- Rear tie of a sliding frame. It joins two guide rods behind a fixed block and meets the bolt that limits the outward stroke.
- Datum: the middle of the slide's base plane, x across and z up.
- Rods: 20 mm f7, at x ±50, z 46. Each has a 90° groove, 1.75 mm deep, at the yoke's mid-thickness. Their position lengthwise must be firm, yet the yoke must come off for service.
- In its stroke the yoke passes over a fixed air cylinder, 35 mm across at x 0, z 46. A fitting stands on top of it, within 23 mm of the middle and higher than the yoke may be.
- The stop's bumper, 14 mm across, meets it at x -41 or +41, z 15, with up to 2.4 kN, nearly all of it on one rod.
- Room: 160 mm wide, z 2 to 78.

The cylinder and its upright fitting force an opening at the top, so the yoke is a U: a plate 128 x 70 x 15 mm with an arch of radius 28. That clears the fitting by 5 mm.

Each rod bore is slit from below, and an M8 screw from the side draws the slit shut. The clamp is expected to hold 2.5 kN. An M8 cone-point screw from above, in the rod's groove, should add 3 kN, so one rod can take the whole knock. Both figures are for 5 N m on each screw, the cone-point screw first, and are to be tested.

The wall outside each bore is 4 mm and acts as the clamp's hinge. It is estimated at 165 to 230 MPa with the clamp screw at 5 N m, too close to the yield of 6061, so the plate is 7075-T6. The usual 25 N m for an M8 screw would load it five times as much, past the yield of 7075 too, so the 5 N m must not be exceeded. Closing the jaw pushes the rod inward a little, so the bores lie 0.015 mm further out than the rods.

It is milled, with both bores in one set-up, and slit last. The bumper lands 1.4 mm clear of the slit, on a wall 3.5 mm thick over the clamp screw.

The part in CadQuery (millimetres):

```python
"""Yoke."""

import cadquery as cq

AXIS_Z = 46  # cylinder and guide rods above the base
ROD_X = 50
EDGE = 0.5
PITCH = {4: 0.7, 6: 1, 8: 1.25, 10: 1.5}  # ISO 261 coarse
CORE = {6: 5, 8: 6.8, 10: 8.5}
CLEAR = {6: 6.6, 8: 9}
RUN_OUT = 3  # pitches drilled beyond a blind thread
GUIDE_D = 20
YOKE_W = 128
YOKE_Z = (6, 76)
YOKE_T = 15
ARCH_R = 28
SLIT, CLAMP_Z, CLAMP_COUNTERBORE, CLAMP_THREAD = 1.2, 18, (13.4, 8), (8, 35)  # depths from the side
SET_SCREW = (8, 12)
JAW_SHIFT = 0.015  # a closing jaw pushes its rod inward by this, so the bores lie as much further out
SIDES = (-1, 1)


def both(x, others):
    """A hole pattern on both sides of the middle."""
    return [(side * x, other) for side in SIDES for other in others]


def facing(at, way):
    return cq.Workplane(cq.Plane(origin=at, xDir=(0, 1, 0), normal=way))


yoke = (
    cq.Workplane("XZ")
    .moveTo(0, sum(YOKE_Z) / 2)
    .rect(YOKE_W, YOKE_Z[1] - YOKE_Z[0])
    .extrude(-YOKE_T)
    .pushPoints(both(ROD_X + JAW_SHIFT, [AXIS_Z]))
    .hole(GUIDE_D)
    .edges("%CIRCLE")
    .chamfer(EDGE)
    .moveTo(0, YOKE_Z[1])
    .slot2D(2 * (YOKE_Z[1] - AXIS_Z) + 2 * ARCH_R, 2 * ARCH_R, 90)
    .cutBlind(-YOKE_T)
)

yoke = (
    yoke.copyWorkplane(cq.Workplane("XY", origin=(0, 0, YOKE_Z[1])))
    .pushPoints(both(ROD_X, [YOKE_T / 2]))
    .cskHole(SET_SCREW[0], SET_SCREW[0] + 2 * EDGE, 90, depth=YOKE_Z[1] - AXIS_Z)
)

thread_d, thread_depth = CLAMP_THREAD
for s in SIDES:
    yoke = (
        yoke.copyWorkplane(facing((s * YOKE_W / 2, YOKE_T / 2, CLAMP_Z), (s, 0, 0)))
        .pushPoints([(0, 0)])
        .cboreHole(CLEAR[thread_d], *CLAMP_COUNTERBORE, depth=YOKE_W / 2 - ROD_X)
        .pushPoints([(0, 0)])
        .hole(thread_d, thread_depth)
        .pushPoints([(0, 0)])
        .hole(CORE[thread_d], thread_depth + RUN_OUT * PITCH[thread_d])
    )

result = (
    yoke.copyWorkplane(cq.Workplane("XZ"))
    .pushPoints(both(ROD_X, [AXIS_Z / 2]))
    .rect(SLIT, AXIS_Z)
    .cutBlind(-YOKE_T)
)
```
